Ten switches of a 600 V meter test block stand on this part, which insulates them from an earthed bracket. From its centre, 1/4 in mounting screws sit at x ±109.5, y ±31.75 mm, and 1/4 in cover studs with 11.1 mm hexagon heads at x ±109.5, y 0. Poles are 20.6 mm apart. Each has #8 screws from below at y ±17.5 (poles 2, 4 and 6 also at y 0) and studs at y ±33, whose 7 mm squares, 4 mm deep, pass on 2 N·m. The terminal face is 19 mm above the bracket, over a 0.8 mm film. Sunk under terminals are 0.6 mm jaw feet, 1 mm leaf feet on poles 1, 3 and 5, and 1.5 mm links joining those to poles 2, 4 and 6, where each link carries a live 14.3 x 9.5 mm clip at y 0, its foot 1 mm below the terminal face. Poles 7 and 9 stand on 1.7 mm channels with walls reaching 3.2 mm down between poles. Room is 270 x 105 mm; 10,000 a year, damp, -30 to 60 °C.

Forty-three clamped joints must stay tight in the heat, so the part is compression-moulded phenolic, which creeps less than a thermoplastic. It measures 241.3 x 92 mm.

A solid block would cure slowly, so the underside is cored to a 7.5 mm deck, with 4 mm ribs between the poles and a 5 mm rim. The pockets also take the screw heads and stud nuts. Under poles 7 and 9 the seats are 1.7 mm deeper, so the same screws reach through the channel floor.

Grooves 3.5 mm deep between the poles lengthen the surface path and take the channel walls. They lie over the ribs, so they don't thin the deck. Square pockets, 7.3 mm at the mouth, hold the studs against turning. The 4.3 mm screw holes are a close fit, which lines up the contacts. Counterbores of 12.7 mm leave a 6.2 mm floor under the mounting screws. All holes and pockets run along the pull, most with 0.6 to 1° of draft.

The part in build123d (millimetres):

```python
"""Base."""

from build123d import *

PITCH = 20.6
POLES = range(1, 11)
JACK_POLES, SHORTING_POLES, BARRIER_POLES = (1, 3, 5), (2, 4, 6), (7, 9)
CONTACT_Y, STUD_Y, TERMINAL_END = 17.5, 33, 39.5
STUDS = [(n, y) for y in (-STUD_Y, STUD_Y) for n in POLES]
SCREWS = [(n, y) for y in (-CONTACT_Y, CONTACT_Y) for n in POLES] + [(n, 0) for n in SHORTING_POLES]
POST_HOLE = 6.6
CLOSE_HOLE, CLOSE_DRAFT = 4.3, 0.6  # close fit for #8 in base and jaw, which lines each hinge up with its jaw
BASE_L, BASE_W, BASE_H, BASE_CORNER, BASE_EDGE, DRAFT = 241.3, 92, 19, 7, 2.5, 1
GROOVE_FLOOR, GROOVE_MOUTH, GROOVE_DEPTH, GROOVE_EDGE = 2.6, 3.2, 3.5, 0.8
END_X, MOUNT_Y = 109.5, 31.75
MOUNT_HOLE, MOUNT_BORE, MOUNT_FLOOR = 7.1, 12.7, 7  # for 1/4 in fillister screws, ASME B18.6.3
BOSS_D, BOSS_H = 14, 4
DECK_Z, RIB, RIM, MID_POCKET = 11.5, 4, 5, 14  # cored underside, a pocket under each terminal and clip
END_POCKET, END_POCKET_Y = 12, 15.5
SPOT_D = 10.4  # under a barrier the screw heads and stud nuts lie deeper by its floor
SHEET_T = 0.8  # self-adhesive sheet that shuts the live screws and nuts off from the panel
BARRIER_FLOOR = 1.7
CHANNEL_W = 14.3
JAW_T = 0.6
JAW_W = 12.7
SQUARE_W = 7
SQUARE_H = 4
SQUARE_PLAY = 0.15
LEAF_T = 1
LEAF_W = 13.2
LEAF_CROWN = (7.1, 1.1)
LEAF_END = CONTACT_Y + JAW_W / 2
LINK_T, LINK_W, LINK_FRONT, SEAT_PLAY = 1.5, 9.5, -2, 0.2
LINK_OUTLINE = [(LINK_W / 2, LINK_W / 2, 1), (LINK_W / 2 - PITCH, LINK_W / 2, 1), (LINK_W / 2 - PITCH, LEAF_END, 1), (-LINK_W / 2 - PITCH, LEAF_END, 1),
                (-LINK_W / 2 - PITCH, LINK_FRONT, 8), (-LINK_W - LINK_FRONT, LINK_FRONT, 1), (-LINK_W / 2, -LINK_W / 2, 1), (LINK_W / 2, -LINK_W / 2, 1)]
TRENCH_W, RELIEF = 12, 0.3  # the base stands clear of clip and jack hinge, for creepage and so that their screws bear on the link alone
POST_AF = 11.1
HANGING = (Align.CENTER, Align.CENTER, Align.MAX)


def pole_x(n):
    return (n - (len(POLES) + 1) / 2) * PITCH


def lift(n):
    return BARRIER_FLOOR if n in BARRIER_POLES else 0


def seat(n, y=0, z=0):
    """A place on pole n, from the face that its terminals stand on."""
    return Pos(pole_x(n), y, BASE_H + lift(n) + z)


def both_sides(half):
    """A right half and its mirror image, as one row of corners from left to right."""
    return [(-x, *rest) for x, *rest in half[::-1]] + half


def rounded(corners):
    """The face inside corners (x, y, radius)."""
    with BuildSketch() as face:
        with BuildLine():
            Polyline([corner[:2] for corner in corners], close=True)
        make_face()
        for x, y, radius in corners:
            if radius:
                fillet(face.vertices().sort_by_distance((x, y, 0))[0], radius)
    return face.sketch


top, deck, underside = Plane.XY.offset(BASE_H), Plane.XY.offset(DECK_Z), Plane.XY.offset(SHEET_T)
ends = [(-END_X, 0), (END_X, 0)]
pocket_l = BASE_W / 2 - RIM - RIB - MID_POCKET / 2
with BuildPart() as base:
    with BuildSketch(underside):
        RectangleRounded(BASE_L, BASE_W, BASE_CORNER)
    extrude(amount=BASE_H - SHEET_T, taper=2 * DRAFT)
    fillet(base.edges().group_by(Axis.Z)[-1], BASE_EDGE)
    with BuildSketch(top), Locations(ends):
        Circle(BOSS_D / 2)
    extrude(amount=BOSS_H, taper=2 * DRAFT)
    fillet(base.edges().group_by(Axis.Z)[-1], 1.2)
    # Creepage grooves between the poles
    with BuildSketch(Plane.XZ), Locations((0, BASE_H)), GridLocations(PITCH, 0, len(POLES) - 1, 1):
        add(rounded(both_sides([(GROOVE_FLOOR / 2, -GROOVE_DEPTH, 0.5), (GROOVE_MOUTH / 2, 0, GROOVE_EDGE), (GROOVE_MOUTH, 0, 0), (GROOVE_MOUTH, 1, 0)])))
    extrude(amount=BASE_W, both=True, mode=Mode.SUBTRACT)
    # Seats of the jaws, jack leaves and links, and pockets for the studs' squares
    with BuildSketch(top), Locations((0, -CONTACT_Y)):
        Rectangle((len(POLES) - 1) * PITCH + CHANNEL_W, JAW_W + 2 * SEAT_PLAY)
    extrude(amount=-JAW_T, mode=Mode.SUBTRACT)
    for side, depth in ((-1, JAW_T + LEAF_T), (1, LEAF_T + LINK_T)):
        with BuildSketch(top), Locations([(pole_x(n), side * (LEAF_END + LEAF_CROWN[0] + LEAF_T / 2) / 2) for n in JACK_POLES]):
            Rectangle(LEAF_W + 2 * SEAT_PLAY, LEAF_END - LEAF_CROWN[0] - LEAF_T / 2 + 2 * SEAT_PLAY)
        extrude(amount=-depth, mode=Mode.SUBTRACT)
    with BuildSketch(top), Locations([(pole_x(n), 0) for n in SHORTING_POLES]):
        add(rounded(LINK_OUTLINE))
        offset(amount=SEAT_PLAY)
        Rectangle(PITCH, TRENCH_W)
    extrude(amount=LEAF_T + LINK_T, dir=(0, 0, -1), mode=Mode.SUBTRACT)
    with Locations([seat(n, (LEAF_END + TERMINAL_END) / 2) for n in JACK_POLES]):
        Box(LEAF_W + 2 * SEAT_PLAY, TERMINAL_END - LEAF_END + 2 * SEAT_PLAY, RELIEF, align=HANGING, mode=Mode.SUBTRACT)
    for n in POLES:
        with BuildSketch(seat(n)), GridLocations(0, 2 * STUD_Y, 1, 2):
            Rectangle(SQUARE_W + 2 * SQUARE_PLAY, SQUARE_W + 2 * SQUARE_PLAY)
        extrude(amount=-SQUARE_H, taper=DRAFT, mode=Mode.SUBTRACT)
    # Cored underside
    with BuildSketch(underside):
        with GridLocations(PITCH, MID_POCKET + 2 * RIB + pocket_l, len(POLES), 2):
            RectangleRounded(PITCH - RIB, pocket_l, 2)
        with GridLocations(PITCH, 0, len(POLES), 1):
            RectangleRounded(PITCH - RIB, MID_POCKET, 2)
        with GridLocations(2 * END_X, 2 * END_POCKET_Y, 2, 2):
            RectangleRounded(END_POCKET, END_POCKET, 2)
        with Locations(ends):
            RegularPolygon(POST_AF / 2 + 2 * SEAT_PLAY, 6, major_radius=False)
    extrude(amount=DECK_Z - SHEET_T, taper=DRAFT, mode=Mode.SUBTRACT)
    with BuildSketch(deck), Locations([(pole_x(n), y) for n, y in SCREWS + STUDS if lift(n)]):
        Circle(SPOT_D / 2)
    extrude(amount=BARRIER_FLOOR, taper=2 * DRAFT, mode=Mode.SUBTRACT)
    # Mounting holes, and the holes of cover studs and contact screws
    with BuildSketch(top), GridLocations(2 * END_X, 2 * MOUNT_Y, 2, 2):
        Circle(MOUNT_BORE / 2)
    extrude(amount=MOUNT_FLOOR - BASE_H, taper=DRAFT, mode=Mode.SUBTRACT)
    with BuildSketch(underside), GridLocations(2 * END_X, 2 * MOUNT_Y, 2, 2):
        Circle(MOUNT_HOLE / 2)
    extrude(amount=MOUNT_FLOOR, taper=-DRAFT, mode=Mode.SUBTRACT)
    with BuildSketch(deck), Locations(ends):
        Circle(POST_HOLE / 2)
    extrude(amount=BASE_H, taper=-DRAFT, mode=Mode.SUBTRACT)
    with BuildSketch(deck), Locations([(pole_x(n), y) for n, y in SCREWS + STUDS]):
        Circle(CLOSE_HOLE / 2)
    extrude(amount=BASE_H, taper=-CLOSE_DRAFT, mode=Mode.SUBTRACT)

result = base.part
```
